Six push buttons on a robot's side cover each release the brake of one axis. If a shoulder or a swinging hose pressed one, an arm could drop. Design the piece that prevents this.

Take the midpoint between two M6 screws as the datum. The screws stand 106 mm above and below it and also hold the cover.

- The buttons stand in two columns, 20 and 56 mm to the left, and three rows, at 62, 26 and −10 mm.
- Each bezel is 18 mm across and rises 1.8 mm from the flat cover.
- A gloved finger must still press any one button, and only that one.
- The screws are 20 mm long and need about 7 mm in their threads. The cover and its washer take 4.6 mm.
- It sits outside all seals, in grinding dust and water.
- 1,000 are needed a year.

A plate with a well over each button stops anything broader than a finger. I cut it by laser from 8 mm S235 and powder-coat it, so it needs no machining or bending.

At 8 mm thick, the guard's face stands 6.2 mm above the bezels. The screws keep 20 − 8 − 4.6 = 7.4 mm of thread, so a thicker plate would need longer ones. The wells are 24 mm wide. That is 3 mm clear round each bezel and room for a fingertip, and with the buttons 36 mm apart it leaves 12 mm of steel between neighbours.

The outline follows the wells on the left and narrows to an 11 mm radius round each screw. The plate measures 234 × 87 mm, and its two 6.6 mm holes use the cover's own screws.

The part in CadQuery (millimetres):

```python
"""Button guard."""

import math
import cadquery as cq

CLEAR = {4: 4.5, 5: 5.5, 6: 6.6, 8: 9, 10: 11, 12: 13.5, 16: 17.5, 20: 22, 24: 25}


def polar(r, angle, x=0, y=0):
    return (x + r * math.cos(math.radians(angle)), y + r * math.sin(math.radians(angle)))


def heading(a, b):
    return math.degrees(math.atan2(b[1] - a[1], b[0] - a[0]))


def spans(discs):
    """The straight runs of a belt laid anticlockwise round the discs (x, y, r); a negative r is a hollow corner."""
    runs = []
    for (x0, y0, r0), (x1, y1, r1) in zip(discs, [*discs[1:], discs[0]]):
        out = heading((x0, y0), (x1, y1)) - math.degrees(math.acos((r0 - r1) / math.hypot(x1 - x0, y1 - y0)))
        runs.append((polar(r0, out, x0, y0), polar(r1, out, x1, y1)))
    return runs


def outline(discs):
    """The closed wire of that belt."""
    runs = spans(discs)
    belt = cq.Workplane("XY").moveTo(*runs[0][0])
    for (_, b), (c, _) in zip(runs, [*runs[1:], runs[0]]):
        belt = belt.lineTo(*b).tangentArcPoint(c, relative=False)
    return belt.close()


BOARD_COVER_SCREWS = [(43, -104), (111, -30), (103, 97), (-87, 97), (-87, -97), (-96, 0), (0, 106), (0, -106)]
BUTTON_PITCH = 36
BUTTON_WELL = 24
BUTTONS = [(-56 + BUTTON_PITCH * (n % 2), 62 - BUTTON_PITCH * (n // 2)) for n in range(6)]

BUTTON_GUARD = [(*BOARD_COVER_SCREWS[-2], 11), (*BUTTONS[0], 20), (*BUTTONS[4], 20), (*BOARD_COVER_SCREWS[-1], 11)]
THICK = 8

plate = (
    outline(BUTTON_GUARD)
    .extrude(THICK)
    .faces(">Z")
    .workplane(origin=(0, 0, 0))
    .pushPoints(BOARD_COVER_SCREWS[-2:])
    .hole(CLEAR[6])
    .faces(">Z")
    .workplane(origin=(0, 0, 0))
    .pushPoints(BUTTONS)
    .hole(BUTTON_WELL)
)

result = plate
```
